First gear of a small toy drive, on the motor itself. The motor's spindle is plain, 2 mm across, and ends 9.4 mm from the motor's front face, which is the datum. A nose round the spindle ends at 1.7 mm.

It drives a nylon gear of 32 teeth, module 0.5, 20° pressure angle, profile shift −0.3 module, at a centre distance of 10.5 mm. We want a 3.2:1 reduction. That gear's teeth lie from 2.1 to 5.1 mm and can float 0.2 mm either way. The pinion is fitted to the motor first, so it passes through a 7 mm hole on its spindle. A wall stands at 10 mm.

The motor gives 5.4 mN m at stall, turns at up to 12,500 rpm and is reversed often. The gears are greased. We need 100,000 a year.

A ratio of 3.2 to a 32-tooth gear gives 10 teeth. So few would be badly undercut; a shift of +0.3 module eases that, matches the gear's −0.3 and keeps the 10.5 mm centres. The tips are 6.3 mm across and pass the 7 mm hole.

The spindle is plain, so only a press fit can carry the torque. The bore is 1.94 mm, 0.06 mm under the spindle, and the grip is 6.6 mm long past the lead-in, much longer than the teeth need. Pressed on until its end is flush with the spindle's, the pinion starts at 2.4 mm, clear of the nose, and meshes over 2.7 mm. A lead-in starts the spindle straight.

I mould it in acetal, which runs well against nylon and keeps its bore size in damp air. About 1.05 mm of plastic is left between bore and tooth roots. How well the fit holds in repeated reversals is to be tested.

CAD program (build123d, mm):

```python
"""Motor pinion. z = 0 is its end toward the motor, 2.4 mm from the motor's front face; z points away from the motor."""

from math import acos, copysign, cos, pi, radians, sin, tan
from build123d import *

CORE_DRAFT = 0.5  # degrees, for a hole that is given no other; this pinion's bore is given 0
LEAD_IN = 0.4
FIRST = (0.5, 10, 32)
PRESSURE_ANGLE, SHIFT, BACKLASH = 20, 0.3, 0.2  # shift and backlash in modules
SPINDLE_PRESS = 0.06
MOTOR_PINION_FACE = 7
SPINDLE_D = 2


def lean(height, angle):
    """How far a drafted face moves over its height."""
    return abs(height) * tan(radians(angle))


def turned(*corners):
    """A round body about z, from the (radius, z) corners of its section."""
    with BuildPart() as body:
        with BuildSketch(Plane.XZ):
            with BuildLine():
                Polyline(*corners, close=True)
            make_face()
        revolve(axis=Axis.Z)
    return body.part


def cored(d, start, end, draft=CORE_DRAFT):
    """A hole of diameter d, with a lead-in at its mouth (start); bearings and seats have no draft."""
    throat = start + copysign(LEAD_IN, end - start)
    return turned((0, start), (d / 2 + LEAD_IN, start), (d / 2, throat), (d / 2 - lean(end - throat, draft), end), (0, end))


def gear_outline(stage, pinion):
    """The involute teeth of a stage's pinion or wheel, with round roots; one tooth points along x."""
    module, teeth, shift = stage[0], stage[1 if pinion else 2], SHIFT if pinion else -SHIFT
    angle, pitch_r = radians(PRESSURE_ANGLE), module * teeth / 2
    base_r, tip_r, root_r = pitch_r * cos(angle), pitch_r + module * (1 + shift), pitch_r - module * (1.25 - shift)
    start_r = max(base_r, root_r + 0.35 * module)
    involute = lambda a: tan(a) - a
    half = lambda r: (pi / 2 + 2 * shift * tan(angle) - BACKLASH / 2) / teeth + involute(angle) - involute(acos(base_r / r))
    polar = lambda r, a: (r * cos(a), r * sin(a))
    flank, step = (start_r, (start_r + tip_r) / 2, tip_r), 2 * pi / teeth
    with BuildSketch() as outline:
        with BuildLine():
            for a in (k * step for k in range(teeth)):
                ThreePointArc(*[polar(r, a - half(r)) for r in flank])
                Line(polar(tip_r, a - half(tip_r)), polar(tip_r, a + half(tip_r)))
                ThreePointArc(*[polar(r, a + half(r)) for r in flank[::-1]])
                ThreePointArc(polar(start_r, a + half(start_r)), polar(root_r, a + step / 2), polar(start_r, a + step - half(start_r)))
        make_face()
    return outline.sketch


with BuildPart() as gear:
    extrude(gear_outline(FIRST, True), MOTOR_PINION_FACE)
    add(cored(SPINDLE_D - SPINDLE_PRESS, 0, MOTOR_PINION_FACE, 0), mode=Mode.SUBTRACT)

result = gear.part
```
